- The journal on which a sprung wheel arm swings through 16 degrees.
- Datum: the middle of the pivot.
- Bracket legs: flat inner faces 24 mm to either side, drawn together by an M12 bolt on the axis.
- Two bronze bushes in the arm, 20.07 mm bore, bear from 3.5 to 23.5 mm on each side. The pin must not turn with them.
- Grease arrives through the bolt, at a groove 6 mm wide in its middle, and has to reach the gap between the bushes.
- Sideways wheel loads tilt the arm on the pin with up to 500 N·m.
- The pivot works in mud.
- 800 needed yearly.

Bronze in dirty grease wants a hard, smooth journal. Hardened and ground 20 mm shafting already has the surface and the size, so it only needs sawing, facing, chamfering and drilling.

At 48 mm long, the pin fills the space between the legs; the bolt clamps its ends and stops it turning. The 12.2 mm bore passes the M12 bolt and lies in the shafting's soft core, where it can be drilled.

The 500 N·m tilt puts 10.4 kN at each end, 10.5 mm from a bush's centre: 109 N·m, or about 160 MPa in the hollow section. One 3 mm cross hole at mid-length takes grease from the bolt's groove to the gap between the bushes. It pierces the shafting's hard skin, so it needs a solid-carbide drill made for hardened steel.

The model, in FreeCAD:

```python
"""Pivot pin."""

import FreeCAD as App
import Part
from FreeCAD import Vector

LEAD_IN = 0.8
CROSS = 60
BEAM_W = CROSS
BRACKET_T = 6
BRACKET_W = BEAM_W
FORK_W = BRACKET_W - 2 * BRACKET_T
PIVOT_BOLT = 12
PIN_D, PIN_HOLE_D = 20, PIVOT_BOLT + 0.2  # a hollow pin, which the bolt clamps between the bracket's legs
GREASE_WAY_D = 3

base = Vector(0, 0, -FORK_W / 2)
pin = Part.makeCylinder(PIN_D / 2, FORK_W, base)
pin = pin.cut(Part.makeCylinder(PIN_HOLE_D / 2, FORK_W, base))
pin = pin.makeChamfer(LEAD_IN / 2, [e for e in pin.Edges if isinstance(e.Curve, Part.Circle)])
# grease way to the room between the bushes
pin = pin.cut(Part.makeCylinder(GREASE_WAY_D / 2, PIN_D, Vector(0, 0, 0), Vector(1, 0, 0)))

result = pin
Part.show(result)
```
